A pallet truck's 250 kg lead-acid battery stands on this part, in a welded steel box. Heights are from the top edges of the ribs below.

- Battery: 280 x 621 mm, 570 high, lowered in by hoist.
- Front and rear walls: inner faces 290 apart. Side plates, 8 mm thick: inner faces 710 apart. All are welded to the part.
- Four ribs, each 10 thick, run front to rear underneath, 117.5 and 252.5 to each side of the middle.
- The lid's edge is 598 above the ribs.
- Two small stop bars are welded on top, beside the battery.
- Water or spilt acid must not stand in the box.
- One per truck, 25 trucks a year.

The widest free span is 225 mm, between the inner ribs. The battery presses with 2,450 N / (280 x 621) = 0.014 N/mm2. On 8 mm plate that bends to about 8 MPa, so strength hardly matters. I still take 8 mm: it is the side plates' thickness, so both come from the same stock, and it stands a battery set down hard. Mild steel S235 is enough.

The blank is a plain rectangle of 290 x 710 mm, cut by laser and welded to walls and ribs. It needs no folds, since the walls close every edge. The battery then ends 578 above the ribs, 20 below the lid's edge.

One 30 mm hole in the middle drains the box. It falls between the two inner ribs, so no rib blocks it. The battery stands over it, so water must seep out under the tray. That is not enough: the tray is flat and covers the whole hole, so with this hole alone water and acid would stand round the battery. Four more drain holes of 16 mm let them out, one in each corner, 128 to the front or rear of the middle and 333 to the side. There they lie 14 outside the tray, beyond the ends of the 220 long stop bars, and clear of every rib.

The model, in build123d:

```python
"""Box floor. z = 0 is its top face, 8 above the ribs' top edges; x points to the rear."""

from build123d import *

HALF_WIDTH = 363
BOX_FRONT = 160
BOX_REAR = 466
SIDE_T, FRONT_T, REAR_T, FLOOR_T = 8, 6, 10, 8
BOX_HALF = HALF_WIDTH - SIDE_T
CUT = Mode.SUBTRACT


def holes(d, *places):
    """Round holes in the open sketch."""
    with Locations(*places):
        Circle(d / 2, mode=CUT)


with BuildPart() as plate:
    with BuildSketch():
        Rectangle(BOX_REAR - REAR_T - BOX_FRONT - FRONT_T, 2 * BOX_HALF)
        holes(30, (0, 0))  # drain
        holes(16, *[(x, y) for x in (-128, 128) for y in (-333, 333)])  # corner drains, outside the battery's tray
    extrude(amount=-FLOOR_T)

result = plate.part
```
